Strands of pressed feed, 4 mm thick, grow down out of a turning die. A fixed knife must break them off at about 12 mm, adjustable by at least 2 mm either way.

Heights are below (−) or above the die's underside; radii are from its axis. The holes lie between radii 26 and 62, and the die turns clockwise seen from above.

The knife mounts on the housing's flat outer face at radius 86. This has two M6 threads, 15 mm apart, at height 5, on a pad 34 mm wide that reaches up to 23. The way in is the pellet outlet below the pad, 84 mm wide, with its upper edge at −6. Inside, the disc's hub is up to Ø48, and its vanes turn at −28.

About 134 strands a second break on it; the force of each is still to be measured. Meal and warm pellets scour it. The farmer sets it with a spanner. One per mill, 1,000 a year.

The knife has to reach in through the outlet and still be set from outside. An angle does that: a level blade, and an upright lug on the housing's face.

It is laser-cut from 2 mm C45, folded once, hardened to 52 HRC against the scouring, and then ground. The blade is 30 mm wide in the direction in which the strands push, so it is stiff where it needs to be.

Its end is hollowed to radius 25 round the hub. The cutting edge can thus start at radius 25.8, just inside the innermost holes, and it runs on past the outermost.

The edge faces the oncoming strands. It is bevelled at 20° from below, so the upper face sets the length, and a 0.2 mm land keeps it from chipping.

Two upright slots in the lug let the blade stand 9.7 to 15.3 mm below the die, which covers 12 ± 2. At its highest it still passes under the outlet's upper edge.

The model, in build123d:

```python
"""Knife, set for 12 mm. The origin lies on the housing's face, at radius 86, level with the blade's underside, 14 mm below the die's; x runs outward, z up.

PARTING and KNIFE_SCREW_Z are heights above the housing's foot; the die's underside is at 126 there.
"""

from math import radians, tan
from build123d import *

PARTING = 154
SPOUT_R = 86
KNIFE_T, KNIFE_W, KNIFE_REACH, KNIFE_EDGE, KNIFE_BEVEL, KNIFE_LAND, KNIFE_HOLLOW = 2, 30, 65, 49, 20, 0.2, 50
KNIFE_BEND, KNIFE_GAP, KNIFE_SCREW_Z, KNIFE_SCREW_SPAN = 3, 12, 131, 15
DIE_T = 28
CUT = Mode.SUBTRACT


def outline(*corners, on=Plane.XZ):
    """A closed sketch through corners (u, v) or (u, v, radius)."""
    points = [c[:2] for c in corners]
    area = sum(a[0] * b[1] - a[1] * b[0] for a, b in zip(points, points[1:] + points[:1]))
    with BuildSketch(on) as sketch:
        Polygon(*(points if area > 0 else points[::-1]), align=None)
        for u, v, *radius in corners:
            if radius:
                fillet(sketch.vertices().sort_by_distance((u, v, 0))[0], radius[0])
    return sketch.sketch


def rod(start, end, d, mode=Mode.ADD):
    """A round bar or hole from point to point."""
    way = Vector(end) - Vector(start)
    add(Solid.make_cylinder(d / 2, way.length, Plane(origin=start, z_dir=way)), mode=mode)


t, half, reach = KNIFE_T, KNIFE_W / 2, KNIFE_REACH
screw = KNIFE_SCREW_Z - (PARTING - DIE_T - KNIFE_GAP - t)
with BuildPart() as part:
    extrude(outline((-reach, 0), (t, 0, KNIFE_BEND + t), (t, screw + 11), (0, screw + 11), (0, t, KNIFE_BEND), (-reach, t)), half, both=True)
    with BuildSketch(Plane.YZ):
        with Locations((-KNIFE_SCREW_SPAN / 2, screw + 0.5), (KNIFE_SCREW_SPAN / 2, screw + 0.5)):
            SlotCenterToCenter(5, 6.6, rotation=90)
    extrude(amount=t, mode=CUT)
    # Its end is hollowed round the disc's hub, so that the edge reaches the innermost ring of holes
    rod((-SPOUT_R, 0, 0), (-SPOUT_R, 0, t), KNIFE_HOLLOW, CUT)
    # The edge that meets the strands, bevelled from below
    extrude(outline((half, t - KNIFE_LAND), (half, 0), (half - (t - KNIFE_LAND) / tan(radians(KNIFE_BEVEL)), 0), on=Plane.YZ.offset(-reach)), KNIFE_EDGE, mode=CUT)

result = part.part
```
